- Stub shaft that carries one side of a camera platform and turns it. Both sides use the same part: 40,000 a year.
- Distances are along the tilt axis, from the head's middle outward.
- Bearing: bore Ø10.15, opening in a cone of 20° per side to Ø12.5 at its outer face, at 31.3 mm. A spring may pull the shaft inward with 25 N; only the cone may then touch. On the other side, which has no spring, the bearing's face is at 30.9 mm and the shaft runs in the bore.
- Inner end: a plastic hub with room for a driving end up to Ø8.6, between 17.7 and 24 mm (22.5 mm on the side without the spring). A 2 mm tapping screw, head Ø3.8, must pull the shaft into it from outside.
- Outer end: a steel strip lies against it at 36.4 mm. Two 2 mm tapping screws hold the strip, 4.5 mm above and below the axis; its pegs rest on a Ø13.9 rim.
- Torque up to 0.86 N m, without play.
- The rim is visible.

At 0.86 N m any looseness shows at the camera, so both joints must clamp. The inner end gets two flats, 6.4 mm apart, that taper by 1.5° per side. The screw pulls them into the hub like a wedge.

That taper is also casting draft. Zinc die casting gives the flats, cone, journal and all the holes without machining, and at 40,000 a year the die pays. Black nickel over the tumbled casting finishes the visible rim.

- The cone matches the bearing's 20°. The shoulder behind it stands at 31.5 mm, 0.2 mm clear of the bearing's face, or 0.6 mm on the side without the spring.
- The journal is 10 mm at the cone and narrows slightly inward.
- A bore from the outer end lets the screw's head down to a floor 2.5 mm thick. It is 4.1 mm at the floor, which leaves about 1 mm of wall at the flats.
- Two pilot holes, 5.5 mm deep, take the strip's screws.

CAD program (CadQuery, mm):

```python
"""Trunnion. z = 0 at its shoulder, 31.5 mm from the head's middle, and +z points outward; the model's x axis is vertical."""

from math import radians, sqrt, tan
import cadquery as cq

WALL, DRAFT, FINE_DRAFT = 2, 1, 0.5
LEAD_IN = 0.3
RUNNING = 0.2
PILOT_D = 1.6
CLEAR_D = 2.3
COLLAR_SEAT_X = 27.5
COLLAR_T = 3.8
TRUNNION_D = 14
TRUNNION_X, CONE_D, CONE_ANGLE, JOURNAL_D, JOURNAL_END_X = 31.5, 12.5, 20, 10, 24.2  # its shoulder, the cone at the bearing's face, the journal
TANG_D, TANG_AF, TANG_END_X, TANG_DRAFT, TANG_FLOOR, HUB_SCREW_BORE = 8.6, 6.4, 17.7, 1.5, 2.5, 4.1  # its two-flatted end
TRUNNION_SCREW_R, TRUNNION_PILOT_L = 4.5, 5.5
PLATFORM_W = 79.4
PLATFORM_TOP = 24.5
LEG_T = 2.3
YOKE_T = 1.2
YOKE_TOP = PLATFORM_TOP - WALL
YOKE_X = PLATFORM_W / 2 - LEG_T + YOKE_TOP * tan(radians(FINE_DRAFT)) - YOKE_T  # the steel strip's inner face, at the axis
TRUNNION_L = YOKE_X - TRUNNION_SCREW_R * tan(radians(FINE_DRAFT)) - TRUNNION_X


def slope(height, angle=DRAFT):
    return height * tan(radians(angle))


def tang(z, x):
    """The section of a trunnion's two-flatted end, x from the middle of the tilt axis."""
    less = 2 * slope(JOURNAL_END_X - x, TANG_DRAFT)
    r, flat = (TANG_D - less) / 2, (TANG_AF - less) / 2
    corner = sqrt(r**2 - flat**2)
    return (
        cq.Workplane("XY", origin=(0, 0, z))
        .moveTo(-corner, -flat)
        .lineTo(corner, -flat)
        .threePointArc((r, 0), (corner, flat))
        .lineTo(-corner, flat)
        .threePointArc((-r, 0), (-corner, -flat))
        .close()
        .val()
    )


journal_end, end = JOURNAL_END_X - TRUNNION_X, TANG_END_X - TRUNNION_X
cone_d = CONE_D + 2 * slope(TRUNNION_X - COLLAR_SEAT_X - COLLAR_T, CONE_ANGLE)
cone_l = (cone_d - JOURNAL_D) / 2 / slope(1, CONE_ANGLE)
trunnion = (
    cq.Workplane("XZ")
    .polyline([
        (0, journal_end),
        (JOURNAL_D / 2 - slope(-journal_end - cone_l, 1.2 * FINE_DRAFT), journal_end),
        (JOURNAL_D / 2, -cone_l),
        (cone_d / 2, 0),
        (TRUNNION_D / 2, 0),
        (TRUNNION_D / 2 - slope(TRUNNION_L), TRUNNION_L),
        (0, TRUNNION_L),
    ])
    .close()
    .revolve(360, (0, 0, 0), (0, 1, 0))
    .faces("<Z or >Z")
    .edges()
    .chamfer(LEAD_IN)
)

# a screw draws this tight into the plastic hub
tang_end = cq.Solid.makeLoft([tang(journal_end, JOURNAL_END_X), tang(end, TANG_END_X)])
trunnion = trunnion.union(cq.Workplane(obj=tang_end)).faces("<Z").edges().chamfer(LEAD_IN)

floor = end + TANG_FLOOR
clear_r = (CLEAR_D + RUNNING) / 2
hub_screw = (
    cq.Workplane("XZ")
    .polyline([
        (0, end),
        (clear_r - slope(TANG_FLOOR, TANG_DRAFT), end),
        (clear_r, floor),
        (HUB_SCREW_BORE / 2, floor),
        (HUB_SCREW_BORE / 2 + slope(TRUNNION_L - floor, TANG_DRAFT), TRUNNION_L),
        (0, TRUNNION_L),
    ])
    .close()
    .revolve(360, (0, 0, 0), (0, 1, 0))
)

# for the screws that clamp the steel strip
pilot_r = (PILOT_D + RUNNING) / 2
pilot = cq.Solid.makeCone(
    pilot_r, pilot_r - slope(TRUNNION_PILOT_L), TRUNNION_PILOT_L, cq.Vector(0, 0, 0), cq.Vector(0, 0, -1)
)
pilots = (
    cq.Workplane("XY", origin=(0, 0, TRUNNION_L))
    .rarray(2 * TRUNNION_SCREW_R, 1, 2, 1)
    .eachpoint(lambda loc: pilot.moved(loc), useLocalCoordinates=True)
)

result = trunnion.cut(hub_screw).cut(pilots)
```
